Background: a robot's upper arm is a drawn aluminium tube. This part joins its lower end to the shoulder housing. All positions are on the common axis, from the face where the housing's rubber band seals; plus is toward the tube.

Requirements:
- Housing neck: bore 180 mm, outside 194 mm, end at −2 mm. It has 24 radial countersunk M5 holes at −11 mm, first at 7.5°, and a notch for a 4 mm dowel at −6.5 mm, 0°.
- The band's lip needs a flat face at 0, from 194 to 198 mm across.
- Tube: 146 mm outside, 136 ± 0.3 mm bore, end at 13.15 mm. It may be drilled.
- Wires pass through the middle in a bundle of 8 mm, and must be tied here.
- Bending 670 N·m for long, 1,150 N·m for seconds; the peak may also come as twist.
- Painted surroundings, oil mist, 0 to 50 °C.
- 600 a year.

Everything here is round, so I turn it from thick 6061-T6 tube; a casting would need a mould and still be turned on every seat.

The spigot is 179.9 mm across, 18 mm long and 12 mm thick for the M5 threads. These lie at −10.9 mm, 0.1 mm nearer the collar than the neck's countersinks, so the screws pull the neck against the collar.

A drawn bore is too loose for a press fit. A 135 mm sleeve therefore leaves 0.5 mm all round for adhesive, over 35 mm. At 1,150 N·m the bond sees 1,150,000 / (π × 67.5² × 35) = 2.3 MPa. Four 6 mm pins clock it and lock it should the bond fail. The sleeve's wall is 5 mm, and stress there stays under 20 MPa.

The collar has a 2 mm rim for the band's lip, then falls to the tube's diameter through a 10 mm radius. One M4 thread in the sleeve takes a tie stud.

The part in CadQuery (millimetres):

```python
"""Upper arm foot."""

import cadquery as cq

UPPER_TUBE_D = 146
TUBE_WALL = 5
BOND_LENGTH = 35
BOND_GAP = 0.5
BOND_WALL = 5
FOOT_HEIGHT = 13
COLLAR_RIM = 2
SEAM_GAP = 2
BAND_T = 2
SEAM_FIT = 0.1
SEAM_AT, SEAM_DRAW = 9, 0.1
LEAD_IN = 0.5
LIP_EDGE = 0.2
KEY_D = 4
KEY_AT = 4.5
KEY_DEPTH = 5
TIE_STUD_M = 4

# Circles of screws: count, m, start
BOND_PINS = (4, 6, 45)  # through each end of a tube; filled and painted over, but drawn with their edges
SEAM_SCREWS = (24, 5, 7.5)

# Large joint
RADIUS = 99
SPIGOT_D = 180
SPIGOT = 18
FLANGE_RIM = 12
FLANGE_FACE = 6
BAND_R = RADIUS - BAND_T


def drill(piece, bolts, r, z, depth):
    """Cuts a circle of radial holes, inward from radius r."""
    count, d, start = bolts
    hole = cq.Workplane("YZ", origin=(r, 0, z)).circle(d / 2).extrude(-depth)
    for k in range(count):
        piece = piece.cut(hole.rotate((0, 0, 0), (0, 0, 1), start + 360 * k / count))
    return piece


def upper_arm_end(height):
    """Spigot, flared collar with a face for the band's lip, and the sleeve that is bonded into the tube."""
    tube, top = UPPER_TUBE_D / 2, height + BOND_LENGTH
    sleeve = tube - TUBE_WALL - BOND_GAP
    bore, rim = sleeve - BOND_WALL, SPIGOT_D / 2 - FLANGE_RIM
    r, end = (SPIGOT_D - SEAM_FIT) / 2, -SEAM_GAP - SPIGOT
    flare = height - COLLAR_RIM - 1
    return (
        cq.Workplane("XZ")
        .moveTo(rim + LEAD_IN, end)
        .lineTo(r - 1, end)
        .lineTo(r, end + 1)
        .lineTo(r, -SEAM_GAP)
        .lineTo(BAND_R, -SEAM_GAP)
        .lineTo(BAND_R, 0)
        .lineTo(RADIUS - LIP_EDGE, 0)
        .lineTo(RADIUS, LIP_EDGE)
        .lineTo(RADIUS, COLLAR_RIM - 1)
        .tangentArcPoint((RADIUS - 1, COLLAR_RIM), relative=False)
        .lineTo(tube + flare, COLLAR_RIM)
        .tangentArcPoint((tube, COLLAR_RIM + flare), relative=False)
        .lineTo(tube, height)
        .lineTo(sleeve, height)
        .lineTo(sleeve, top - 1)
        .lineTo(sleeve - 1, top)
        .lineTo(bore + LEAD_IN, top)
        .lineTo(bore, top - LEAD_IN)
        .lineTo(bore, -FLANGE_FACE)
        .lineTo(rim, -FLANGE_FACE)
        .lineTo(rim, end + LEAD_IN)
        .close()
        .revolve(360, (0, 0), (0, 1))
    )


piece = upper_arm_end(FOOT_HEIGHT)

# Male half of a seam: radial threads and the dowel's hole
piece = drill(piece, SEAM_SCREWS, SPIGOT_D / 2, SEAM_DRAW - SEAM_GAP - SEAM_AT, FLANGE_RIM + 1)
pilot = KEY_D / 2 - 0.1
reamed_hole = (
    cq.Workplane("XZ", origin=(SPIGOT_D / 2, 0, -SEAM_GAP - KEY_AT))
    .polyline([
        (0, 0),
        (-KEY_DEPTH - 0.6 - 0.6 * pilot, 0),
        (-KEY_DEPTH - 0.6, pilot),
        (-KEY_DEPTH, pilot),
        (-KEY_DEPTH, KEY_D / 2),
        (0, KEY_D / 2),
    ])
    .close()
    .revolve(360, (0, 0), (1, 0))
)
piece = piece.cut(reamed_hole)

# Reamed holes for the pins, and the thread of the loom's tie stud
bond_r = UPPER_TUBE_D / 2 - TUBE_WALL - BOND_GAP
bond_z = FOOT_HEIGHT + BOND_LENGTH / 2
piece = drill(piece, BOND_PINS, bond_r, bond_z, BOND_WALL + 1)
piece = drill(piece, (1, TIE_STUD_M, 180), bond_r, bond_z, BOND_WALL + 1)

result = piece
```
